This plate closes the top of a six-rotor drone's hub and holds the six arm roots from above; 200 are needed a year. Measured from the hub's centre, each arm (one every 60° from +x) offers four M5 threads at 104 and 136 mm out and 27.5 mm to either side, four posts offer M3 threads at x ±133.5, y ±44.75, and a deck stands on M3 spacers at x ±73, y ±28. A rotor's full thrust pushes each root inward with 1.9 kN in the plate's plane, a hexagonal power board below, 58 mm from centre to flats, has an arm plug on each side that must be reached from above, modules up to 56 mm long radially are stuck on top between the arms, and a twelve-sided canopy leaves 147.9 mm from centre to flats.

The plate is a flat ring pushed inward at six places, so I rout it from 3 mm phenolic laminate sheet, with every hole and edge cut in one clamping. It needs no bends or threads, because the screws go into its neighbours.

The outside is a twelve-sided polygon, 144 mm to its flats, which leaves nearly 4 mm to the canopy. The opening is a hexagon, 66 mm to its flats and facing the arms. It clears the board by 8 mm all round and bares all but the last 1 mm of the plugs, while the deck's holes still keep 7 mm from its edge to their centres.

The ring is 69 mm wide at the opening's corners, which also makes room for the 56 mm module. Across the screw holes beside an arm about 64 mm of material is left. Six inward pushes of 1.9 kN put the same force round the ring: 1,900 / (64 x 3) = 10 MPa of compression. They also bend the ring in its plane. Taken as a round ring of 105 mm mean radius with each push at a single point, which is the worst case, the moment is 0.089 x 1,900 x 105 = 17,800 N mm. The section across the holes has a modulus of about 2,300 mm³, so this adds 8 MPa. Phenolic laminate bears about 100 MPa, far more than these 18 MPa. All corners are rounded to 8 mm, which spares the laminate sharp inside corners. Holes are 5.5 mm for M5 and 3.4 mm for M3.

The part in CadQuery (millimetres):

```python
"""Upper plate. The arm plugs are reached through its opening"""

import math

import cadquery as cq

ARM_COUNT = 6
ARM_STEP = 360 / ARM_COUNT
CLEAR = {3: 3.4, 5: 5.5}  # ISO 273 clearance holes
HUB_SIDES = 12
PLATE_T = 3
PLATE_CORNER = 8
UPPER_APOTHEM, OPENING_APOTHEM = 144, 66
DECK_HOLES = [(x, y) for x in (73, -73) for y in (28, -28)]
POST_FACES = ((30, -1), (150, 1), (210, -1), (330, 1))  # canopy face, and the side of its middle
POST_R = 138
POST_SIDE = 28
ROOT_SCREW_R, ROOT_SCREW_Y = (104, 136), 27.5


def turned(x, y, angle):
    a = math.radians(angle)
    return (x * math.cos(a) - y * math.sin(a), x * math.sin(a) + y * math.cos(a))


def root_screws():
    return [turned(r, y, k * ARM_STEP) for k in range(ARM_COUNT) for r in ROOT_SCREW_R for y in (ROOT_SCREW_Y, -ROOT_SCREW_Y)]


def post_holes():
    return [turned(POST_R, side * POST_SIDE, face) for face, side in POST_FACES]


def rounded_polygon(apothem, sides):
    half_side = apothem * math.tan(math.pi / sides)
    corners = [turned(apothem, half_side, k * 360 / sides) for k in range(sides)]
    return cq.Workplane("XY").polyline(corners).close().extrude(PLATE_T).edges("|Z").fillet(PLATE_CORNER)


plate = rounded_polygon(UPPER_APOTHEM, HUB_SIDES).cut(rounded_polygon(OPENING_APOTHEM, ARM_COUNT))

top = cq.Workplane("XY", origin=(0, 0, PLATE_T))
for d, spots in ((CLEAR[5], root_screws()), (CLEAR[3], post_holes() + DECK_HOLES)):
    plate = plate.copyWorkplane(top).pushPoints(spots).hole(d)

result = plate
```
